Over a sorting robot's left drive wheel, 900 times a year, a cover must keep floor spray off the boards and back the body shell against a 100 N shove. With the datum on the floor under the middle of the axle (x forward, y left), the wheel is 130 in diameter, y = 135 to 170, its axle at z = 65 moving ±3, with screw heads to y = 173; a plate with its underside at z = 140 is the roof, and the tray's top at z = 23 has a well of x = ±57 open from y = 132.5 to its edge at 183.5, and M4 threads at (±83, 162). From inside come a 56 mm gearbox nose on the axle, screw heads to y = 126, and a bracket at x = 64, 20 wide and up to z = 60, with a pin to y = 133; the shell is lowered outside, its inner face at y = 183 at z = 25, leaning in 3°, with 40 x 2 tongues at x = ±28, y = 184, down to z = 21.5. Before and behind the wheel, soft skirts run along the tray's edge and end at x = ±70.6; there their face is at y = 188, their top at z = 24.2 and their underside at z = 17.5, and the cover must fill the gap between them.

Spray, a close-fitting curve and a shell to support make this a moulding, in PC-ABS with a 3 mm wall. Inside, its radius of 71 mm clears the tyre by 6 mm, and by 3 mm at the end of the wheel's travel. Outside, it reaches 139 mm and just fits under the roof.

The inner wall lies between screw heads and tyre. Its slot round the gearbox nose is open at the bottom, so the arch can be lowered over a finished drive; a second opening clears the pivot bracket. Their edges lean by 4° so that the mould's halves can shut on each other.

The outer wall follows the shell at 0.5 mm and backs it early in a shove. Below, a sill 140 mm long bridges the well, and its ends bear on the tray's edge. A groove 2.8 mm wide in the sill takes the shell's tongues. Two ears hold the arch by M4 screws.

The model, in CadQuery:

```python
"""Wheel arch left. It shuts the wheel off from the boards and backs the shells. Its sill bridges the tray's well in line with the skirts, and holds the shells' feet."""

import cadquery as cq
from math import cos, radians, sin, tan

SHEET = 3.04
CLEAR = {2.5: 2.9, 3: 3.4, 4: 4.5, 5: 5.5, 6: 6.6}
HALF_WIDTH = 186
SHELL_Z = 25
LEAN = 3
SHELL_WALL = 3
HOOD_GAP = 0.8
DRAFT = 1
SHUT_OFF = 4
SKIRT_PROUD = 2
SKIRT_FLOOR = 2.5
SKIRT_EDGE_R = 1.5
TRAY_Z, TRAY_INSET = 20, 2.5
WHEEL_WELL_L, WHEEL_WELL_Y = 114, 132.5  # open to the side, so that a wheel comes off its gearbox in place
ARCH_R, ARCH_Y, ARCH_WALL, ARCH_GAP, ARCH_EDGE_R, ARCH_SLOT_R = 74, 127, 3, 0.5, 4, 33  # its outer wall backs the shells
ARCH_SCREW = (83, 162)
ARCH_NOTCH = (28, 40)
ARCH_NOTCH_Y = 134
EAR_W = 13
EAR_T = 2.5
EAR_R = 1
SILL_L, SILL_PLAY, SILL_GROOVE, SILL_GROOVE_DEPTH = 140, 0.2, (108, 2.8), 3.5  # its ends bear on the tray's edge
FLOOR_Z = TRAY_Z + SHEET
WHEEL_D = 130
AXLE_Z = WHEEL_D / 2
PIVOT_X = 64
BRACKET_L = 30


def inset_at(z):
    """How far the leaning wall has come in at this height."""
    return (z - SHELL_Z) * tan(radians(LEAN))


def drafted(length, y_min, y_max, z, depth, angle):
    """A rectangle drawn down from this height, with walls that lean in by this angle."""
    return (
        cq.Workplane("XY")
        .rect(length, y_max - y_min)
        .extrude(depth, taper=angle)
        .rotate((0, 0, 0), (1, 0, 0), 180)
        .translate((0, (y_min + y_max) / 2, z))
    )


def arch_tunnel(r, spread=DRAFT, length=HALF_WIDTH):
    """Along the left axle: a half circle on two legs that spread by this angle."""
    x, z = r * cos(radians(spread)), AXLE_Z + r * sin(radians(spread))
    toe = x + (z - FLOOR_Z) * tan(radians(spread))
    return (
        cq.Workplane("XZ")
        .moveTo(-toe, FLOOR_Z)
        .lineTo(toe, FLOOR_Z)
        .lineTo(x, z)
        .threePointArc((0, AXLE_Z + r), (-x, z))
        .close()
        .extrude(-length)
    )


def arch_body(inset):
    """The wheel arch, this far inside its skin. Its outer wall leans with the shell."""
    def inner(z):
        return ARCH_Y + inset + (z - FLOOR_Z) * tan(radians(DRAFT))

    def outer(z):
        return HALF_WIDTH - SHELL_WALL - ARCH_GAP - inset - inset_at(z)

    low, high = 0, AXLE_Z + 2 * ARCH_R
    between = (
        cq.Workplane("YZ")
        .polyline([(inner(low), low), (outer(low), low), (outer(high), high), (inner(high), high)])
        .close()
        .extrude(2 * ARCH_R, both=True)
    )
    return (
        arch_tunnel(ARCH_R - inset)
        .intersect(between)
        .faces("<Y or >Y")
        .edges("not <Z")
        .fillet(ARCH_EDGE_R - inset)
    )


def arch_openings():
    """Where the gearbox's nose and the pivot bracket pass the inner wall."""
    notch = (
        cq.Workplane("XY", origin=(PIVOT_X, ARCH_NOTCH_Y - BRACKET_L / 2, FLOOR_Z))
        .rect(ARCH_NOTCH[0], BRACKET_L)
        .extrude(ARCH_NOTCH[1], taper=SHUT_OFF)
    )
    return notch.union(arch_tunnel(ARCH_SLOT_R, SHUT_OFF, WHEEL_WELL_Y))


back, edge, face, top = HALF_WIDTH - SHELL_WALL - ARCH_GAP - inset_at(FLOOR_Z), HALF_WIDTH - TRAY_INSET + SILL_PLAY, HALF_WIDTH + SKIRT_PROUD, SHELL_Z - HOOD_GAP

ears = (
    cq.Workplane("XY", origin=(0, ARCH_SCREW[1], FLOOR_Z))
    .slot2D(2 * ARCH_SCREW[0] + EAR_W, EAR_W)
    .pushPoints([(ARCH_SCREW[0], 0), (-ARCH_SCREW[0], 0)])
    .circle(CLEAR[4] / 2)
    .extrude(EAR_T)
)
arch = (
    arch_body(0)
    .union(ears)
    .edges("|Y")
    .filter(lambda e: abs(e.Center().z - FLOOR_Z - EAR_T) < 1e-4)  # where the tops of the ears meet the wall
    .fillet(EAR_R)
    .cut(arch_body(ARCH_WALL))
    .cut(arch_openings())
)

sill_depth = FLOOR_Z - TRAY_Z + SKIRT_FLOOR
sill = (
    drafted(SILL_L, edge, face, FLOOR_Z, sill_depth, DRAFT)
    .union(drafted(WHEEL_WELL_L - 2 * ARCH_GAP, back - ARCH_WALL, face, FLOOR_Z, sill_depth, DRAFT))
    .edges("<Z")
    .edges(">Y")
    .fillet(SKIRT_EDGE_R)
)
ledge = (
    cq.Workplane("XY", origin=(0, (face + back - ARCH_WALL / 2) / 2, FLOOR_Z))
    .rect(SILL_L, face - back + ARCH_WALL / 2)
    .extrude(top - FLOOR_Z)
)
groove = drafted(SILL_GROOVE[0], back, back + SILL_GROOVE[1], top, SILL_GROOVE_DEPTH, LEAN)

result = arch.union(sill).union(ledge).cut(groove)
```
